In a storage lane for a pallet-carrying cart, this part holds one rail out from a rack upright. Datum: the top inner corner of the rail's ledge; x toward the upright, z up.
- Rail, 4.76 mm sheet, bent to 5 mm inside radius: front lip with its outer face at x 0, from the ledge down to z -45; ledge top at z 0 from x 0 to 55; web's inner face at x 55; top flange at z 175 out to x 105; back lip down to z 145. It drops in from above.
- Upright: face 90 mm wide, centred on x 235, with M10 holes at x 212.5 and 257.5, z -32, 18 and 68.
- A 50.8 mm square cross tie lies against it from z -150 to -99, ending at x 185.
- At lane ends a stop bolts on with M10 at (26, -17), (76, -17) and (76, 126).
- Load: 9 kN down on the rail.
- 1,000 a year, indoors.

The load hangs some 200 mm out from the bolts, so I want a deep plate standing on edge. Laser-cut S235, 6.35 mm thick, needs no tooling and no folds. Through the first row of bolts it is 225 mm deep, and the three holes leave a section modulus of about 46,000 mm³: 9 kN x 182 mm gives 36 MPa.

The cut edge follows the rail. It bears under the ledge at z -4.76 and stops 0.5 mm under the top flange, so the ledge seats first and the flange is backed once a pallet presses it down. A notch to z 142 lets the back lip drop in with 3 mm below it. Corners beside the rail's bends are cut off at 5 mm.

The plate runs down to z -150 to give the tie its full height for welding. Every seat has the three stop holes, so one part serves the whole lane.

The model, in build123d:

```python
"""Rail seat. Carries the rail's ledge, backs its top flange under a pallet, and bolts to the upright.

The origin is the brief's datum, but the plate is drawn lying flat: the brief's z is y here, and the thickness runs along z.
"""

from build123d import *

T_WEB = 4.76
T_PLATE = 6.35
CLEARANCE = {3: 3.4, 4: 4.5, 5: 5.5, 6: 6.6, 8: 9, 10: 11, 12: 13.5}
LEDGE_X = 470
LEDGE_W = 55
RAIL_H = 175  # from the ledge up to the pallets
RAIL_TOP_W, RAIL_BACK_LIP, RAIL_R = 50, 30, 5
T_RAIL = T_WEB  # bears a wheel of 4.3 kN on its ledge
UPRIGHT_X = 705
UPRIGHT_W = 90
SLOT_COLUMNS = (-22.5, 22.5)
SEAT_BOTTOM, SEAT_EAR_TOP, SEAT_EAR_BOTTOM = -150, 98, -60
SEAT_ROWS = (-32, 18, 68)
STOP_HOLES = ((26, -17), (76, -17), (76, 126))
SEAT_TOP, SEAT_SHOULDER = RAIL_H - T_RAIL - 0.5, LEDGE_W + RAIL_TOP_W + 3

web, top, back, nose = LEDGE_W + T_RAIL, SEAT_TOP, LEDGE_W + RAIL_TOP_W, T_RAIL + 0.5
inner, outer = UPRIGHT_X - LEDGE_X - UPRIGHT_W / 2, UPRIGHT_X - LEDGE_X + UPRIGHT_W / 2
notch, inside, corner = RAIL_H - RAIL_BACK_LIP - 3, back - T_RAIL - 2, RAIL_R
with BuildPart() as seat:
    with BuildSketch():
        Polygon((nose, SEAT_BOTTOM), (inner, SEAT_BOTTOM), (outer, SEAT_EAR_BOTTOM), (outer, SEAT_EAR_TOP), (inner, SEAT_EAR_TOP),
                (inner, top), (SEAT_SHOULDER, top), (SEAT_SHOULDER, notch), (inside, notch), (inside, top - corner),
                (inside - corner, top), (web + corner, top), (web, top - corner), (web, -T_RAIL),
                (nose + corner, -T_RAIL), (nose, -T_RAIL - corner), align=None)
    extrude(amount=T_PLATE)
    with Locations(*[(UPRIGHT_X - LEDGE_X + x, y) for x in SLOT_COLUMNS for y in SEAT_ROWS], *STOP_HOLES):
        Hole(CLEARANCE[10] / 2)

result = seat.part
```
